- Fills the space between the end of a robot's thigh bracket and the fork base that grips the knee, and so sets the thigh's length.
- The two faces are parallel and 3.5 mm apart. Datum: their common centre; x along the knee axis.
- Bracket side: a flat sheet end with four M2 threads at x ±4.2, y ±2.9. Each has a collar 3 mm across that stands 0.8 mm into the space.
- Fork side: a bar 24 mm long and 14 mm wide between its shoulders. Screws pass through it into those threads. Four pegs, 2.3 mm across and 1 mm high, point into the space at x ±8.8, y ±3.8.
- Load: clamping, and 0.98 N m about the knee axis at stall.
- Indoors, 4,000 a year.

The part is only squeezed, so ABS is strong enough. It is a block 3.5 mm thick, 23 mm long and 14 mm wide. The full 14 mm matters, because the knee's torque tries to tip the fork base across that width. In length it stays 0.5 mm inside the bar's shoulders at each end.

Four 3.3 mm holes pass over the collars, so the faces meet flat on the sheet and not on the collars.

A solid block 3.5 mm thick could sink. Three slots of 2.4 x 10 mm core it out. The outer two lie at x ±8.8, so that the fork base's pegs stand in their ends, with 0.05 mm to the slot's end and sides. The coring thus also locates the base, and no separate peg holes are needed.

All openings run straight through and the sides have 1° of draft. The mould parts at the wider face and needs no slide.

The model, in OpenSCAD:

```openscad
// Knee spacer. z = 0 is the face on the bracket; the fork base's pegs enter from the top, where the openings are widest.

$fn = 96;
eps = 0.01;

T = 1.0;  // the bracket's sheet; its collars are so much wider than their threads
DRAFT = 1.0;
M2 = 2.0;
BASE_W = 14.0;
BASE_HALF = 14.0;
NOSE_L = 2.0;
BASE_HOLES = [for (i = [-1, 1], j = [-1, 1]) [i * 4.2, j * 2.9]];
KNEE_SPACER_T = 3.5;
SPACER_SLOT = [2.4, 10.0];  // coring
SPACER_SLOT_PITCH = 8.8;

thickness = KNEE_SPACER_T;

// A round peg of radius r at z = 0 that narrows upward by the draft; it runs on by over at both ends.
module drafted_peg(r, height, over = 0) {
    translate([0, 0, -over])
        cylinder(
            h = height + 2 * over,
            r1 = r + over * tan(DRAFT),
            r2 = r - (height + over) * tan(DRAFT)
        );
}

// A prism on a rounded rectangle that narrows upward by the draft.
module drafted_block(size, r, height, over = 0) {
    hull()
        for (x = [-1, 1], y = [-1, 1])
            translate([x * (size[0] / 2 - r), y * (size[1] / 2 - r), 0])
                drafted_peg(r, height, over);
}

// Turns a prism over, so that it narrows downward from z.
module from_above(z) {
    translate([0, 0, z])
        mirror([0, 0, 1])
            children();
}

difference() {
    drafted_block([2 * (BASE_HALF - NOSE_L) - 1, BASE_W], 1.5, thickness);

    from_above(thickness) {
        for (i = [-1:1])
            translate([i * SPACER_SLOT_PITCH, 0, 0])
                drafted_block(SPACER_SLOT, 1, thickness, eps);
        for (p = BASE_HOLES)
            translate(p)
                drafted_peg((M2 + T) / 2 + 0.15, thickness, eps);
    }
}
```
